Inside a flooded boat thruster this shaft keeps the motor's rotor running true at 4,200 rpm, wetted by river water with some grit. Counting from its aft end, the rotor's 6 mm bore covers the first 6.9 mm with an M3 set screw at 3.5 mm, two plastic bushes with a 6.03 mm bore run at 7 to 15 mm and 39 to 47 mm, and a 6 mm collar sits at 47.1 to 55.1 mm with an M4 set screw at 51.1 mm, both screws on the same side. The propeller is fixed to the rotor itself, so drive torque bypasses the shaft, but going astern up to 60 N pulls through it from rotor to collar; it must draw out through the bushes for repair. Yearly need: 400.

The bushes decide this shaft. They are soft plastic in dirty water, so it must be smooth, round and free of rust. I use 316 stainless bar, turned to length and ground to 5.95 mm over its whole length. That leaves 0.08 mm in the bushes for a water film, and the same diameter slides into rotor and collar, so there are no shoulders.

The 60 N astern pull is only 2 MPa in the section; what matters is the hold of the set screws. Each gets a milled flat 5 mm long and about 0.5 mm deep, at 3.5 and 51.1 mm. The screw's end bears on the flat's floor and its wall stops the shaft sliding. Any burr that a screw raises there stays below the round surface. The flats' own edges lie on that surface, so they are deburred after milling, and the shaft still draws out without scoring a bush.

At 56 mm it ends 0.9 mm beyond the collar. Both ends have 0.5 mm chamfers to lead it in.

The model, in build123d:

```python
"""Propeller shaft. Its aft end lies at z = -42, and z points forward."""

from build123d import *

TUBE_FRONT = 4
ROTOR_AFT = -42
SHAFT_D = 6
FIT = 0.05
END_PLAY = 0.1
FLAT = 0.5
LEAD_IN = 0.5
BUSH_FLANGE = 1
COLLAR_L = 8
COLLAR_Z = TUBE_FRONT + BUSH_FLANGE + END_PLAY
SHAFT_FRONT, FLAT_W, FLAT_ZS = 14, 5, (ROTOR_AFT + 3.5, COLLAR_Z + COLLAR_L / 2)
UP = (Align.CENTER, Align.CENTER, Align.MIN)

with BuildPart() as shaft:
    with Locations((0, 0, ROTOR_AFT)):
        Cylinder((SHAFT_D - FIT) / 2, SHAFT_FRONT - ROTOR_AFT, align=UP)
    chamfer(shaft.edges().filter_by(GeomType.CIRCLE), LEAD_IN)
    with Locations(*[(SHAFT_D / 2 - FLAT, 0, z) for z in FLAT_ZS]):  # flats for the set screws
        Box(SHAFT_D, SHAFT_D, FLAT_W, align=(Align.MIN, Align.CENTER, Align.CENTER), mode=Mode.SUBTRACT)

result = shaft.part
```
